- Brings the light of one small LED to the sloping face of a fuse holder's handle, as a red signal seen from the front.
- Datum: the centre of the handle's window, on its outer face. Depth is square to the circuit board.
- Window: a round-ended slot, 8 × 4 mm, its long side across the handle. The wall is 1.3 mm thick and slopes 20° to the board.
- Board: its top lies 14.25 mm deep. The LED is 1.6 mm off the window's centre, toward the handle's lip; keep 5 mm of width and 2.5 mm of height free round it.
- The part goes in from inside the handle, before the board, and must not push out or fall back.
- The hollow behind the window is 8.7 mm wide.
- Warm air, up to 60 °C; 300,000 a year.

The LED sits 14 mm behind the window, so a plain pane would glow weakly. Pane and light guide are one moulding in clear red, flame-retardant PC, which carries light and stands the warmth.

The pane measures 7.8 × 3.8 mm and slides into the window from behind. A flange of 6 × 8.4 mm is larger than the slot and stops it going through. The guide, 8 mm wide and 2.4 mm thick at its root, runs down to within 0.15 mm of the board, so the board keeps the lens from falling back. No glue or clip is needed.

At its foot an arch, 5.2 mm wide and 2.6 mm high, stands astride the LED on two small feet. The front lies 0.3 mm below the handle's face, out of the way of scratches. It carries 39 low pips that spread the light, so the lamp shows from the side too.

The part in CadQuery (millimetres):

```python
"""Lens. Goes in from behind; its light guide stands on the board, astride the LED."""

from math import cos, radians, sin
import cadquery as cq

draft, play = 0.6, 0.15
pivot = cq.Vector(12, 56.5)
fuse_slant = 10
pivot_v = 16.5
hub_r = 9
top_z = 74.5
face_slope = 30
skin = 1.3
lens_length = 8
lens_width = 4
lens_from_knee = 6.1
deck_v = 14.6
board_t = 1


def way(angle, length=1):
    return cq.Vector(cos(radians(angle)), sin(radians(angle))) * length


def face_x(z, inset=0):
    """x of the handle's sloping face, which is tangent to a circle of radius hub_r about the pivot, at height z."""
    return pivot.x + (hub_r - inset - (z - pivot.y) * cos(radians(face_slope))) / sin(radians(face_slope))


lens_at = cq.Vector(face_x(top_z), top_z) + way(-face_slope, lens_from_knee)
tilt = radians(face_slope - fuse_slant)
lens_face = cq.Plane(origin=(0, 0, 0), xDir=(cos(tilt), 0, -sin(tilt)), normal=(sin(tilt), 0, cos(tilt)))

foot = pivot_v + (lens_at - pivot).dot(way(90 - fuse_slant)) - deck_v - board_t - play

slab = cq.Workplane(lens_face).workplane(offset=-skin).rect(20, 20).extrude(skin - 0.3)
lens = (
    cq.Workplane("XY", origin=(0, 0, -3))
    .slot2D(lens_length - 0.2, lens_width - 0.2, 90)
    .extrude(5)
    .intersect(slab)
)

# pips that spread the light
pip = cq.Solid.makeCone(0.3, 0.1, 0.15)
pips = (
    cq.Workplane(lens_face)
    .workplane(offset=-0.3)
    .pushPoints([
        (0.7 * row + 0.1, 0.8 * k - 0.4 * (count - 1))
        for row, count in enumerate((7, 8, 9, 8, 7), -2)
        for k in range(count)
    ])
    .eachpoint(lambda loc: pip.moved(loc), useLocalCoordinates=True)
)
lens = lens.union(pips)

# flange and light guide
flange_face = (
    cq.Sketch()
    .rect(lens_width + 2, lens_length + 0.4)
    .vertices()
    .fillet(1)
    .reset()
    .faces()
    .val()
    .moved(lens_face.location * cq.Location(cq.Vector(0.5, 0, -skin)))
)
flange = cq.Solid.extrudeLinear(flange_face, cq.Vector(0, 0, -1.2))
guide = (
    cq.Workplane(cq.Plane(origin=(-1, 0, -1.6), xDir=(1, 0, 0), normal=(0, 0, -1)))
    .rect(2.4, lens_length)
    .extrude(foot - 1.6, taper=draft)
)
lens = (
    lens.union(cq.Workplane(obj=flange))
    .union(guide)
    .cut(cq.Workplane("XY", origin=(0, 0, -foot)).box(2 * lens_width, 5.2, 5.2))
)

result = lens
```
